A thermal fuse is the last guard against overheating in our baking pan, and it works only while it touches the hot plate. Design the part that keeps it there. There are two plates in a pan, so 200,000 a year.

Datum: an M3-tapped hole in a 6 mm boss, whose face is 6 mm above the plate's back. The fuse lies on the plate in a glass sleeve, 6.5 mm across and 24 mm long, with its axis 14 mm from the hole and square to the line toward it. The bracket of a thermostat begins 19.5 mm from the hole on the same line.

The plate reaches 250 °C over the heaters as it first heats up. Hold the fuse for the life of the pan, do not crack the glass, and do not let it roll away from the boss.

The fuse's top stands 0.5 mm above the boss, so a flat spring arm screwed to the boss is bent up by that much and keeps pressing. In 0.3 mm strip, 10 mm wide, with about 11 mm free, the force is 3 × 190,000 × 0.0225 / 11³ × 0.5 = 5 N. That is enough to hold the sleeve down and gentle on glass. The bending stress is about 350 MPa, which hard 301 stainless spring steel bears, also when hot.

Past the fuse the arm turns down in a 5 mm lip, which stops the sleeve from rolling off. The lip's outer face is 17.6 mm from the screw, clear of the thermostat's bracket. The bend has a 3 mm inner radius, ten times the thickness, because hard strip cracks in a tight one.

The clip is pierced, bent and parted in a progressive die, then tumbled to take off burrs. Its hole is 3.4 mm.

The part in FreeCAD (millimetres):

```python
"""Fuse clip."""

import math

import FreeCAD as App
import Part
from FreeCAD import Vector

BOSS_H = 6
FUSE_D = BOSS_H + 0.5
CLIP_REACH = 14
CLIP_W, CLIP_T, CLIP_TAIL, CLIP_LIP, CLIP_BEND, CLIP_HOLE = 10, 0.3, 5, 5, 3, 3.4

y, t = -CLIP_REACH - FUSE_D / 2, CLIP_T
x = -CLIP_W / 2


def bend_mid(radius):
    """Midpoint of the quarter bend at the given radius."""
    d = radius * math.sqrt(0.5)
    return Vector(x, y + CLIP_BEND - d, -CLIP_BEND + d)


tail_bottom = Vector(x, CLIP_TAIL, 0)
tail_top = Vector(x, CLIP_TAIL, t)
outer_start = Vector(x, y + CLIP_BEND, t)
outer_end = Vector(x, y - t, -CLIP_BEND)
lip_outer = Vector(x, y - t, -CLIP_LIP)
lip_inner = Vector(x, y, -CLIP_LIP)
inner_start = Vector(x, y, -CLIP_BEND)
inner_end = Vector(x, y + CLIP_BEND, 0)

profile = Part.Wire([
    Part.LineSegment(tail_bottom, tail_top).toShape(),
    Part.LineSegment(tail_top, outer_start).toShape(),
    Part.Arc(outer_start, bend_mid(CLIP_BEND + t), outer_end).toShape(),
    Part.LineSegment(outer_end, lip_outer).toShape(),
    Part.LineSegment(lip_outer, lip_inner).toShape(),
    Part.LineSegment(lip_inner, inner_start).toShape(),
    Part.Arc(inner_start, bend_mid(CLIP_BEND), inner_end).toShape(),
    Part.LineSegment(inner_end, tail_bottom).toShape(),
])
clip = Part.Face(profile).extrude(Vector(CLIP_W, 0, 0))
clip = clip.cut(Part.makeCylinder(CLIP_HOLE / 2, t))

result = clip
Part.show(result)
```
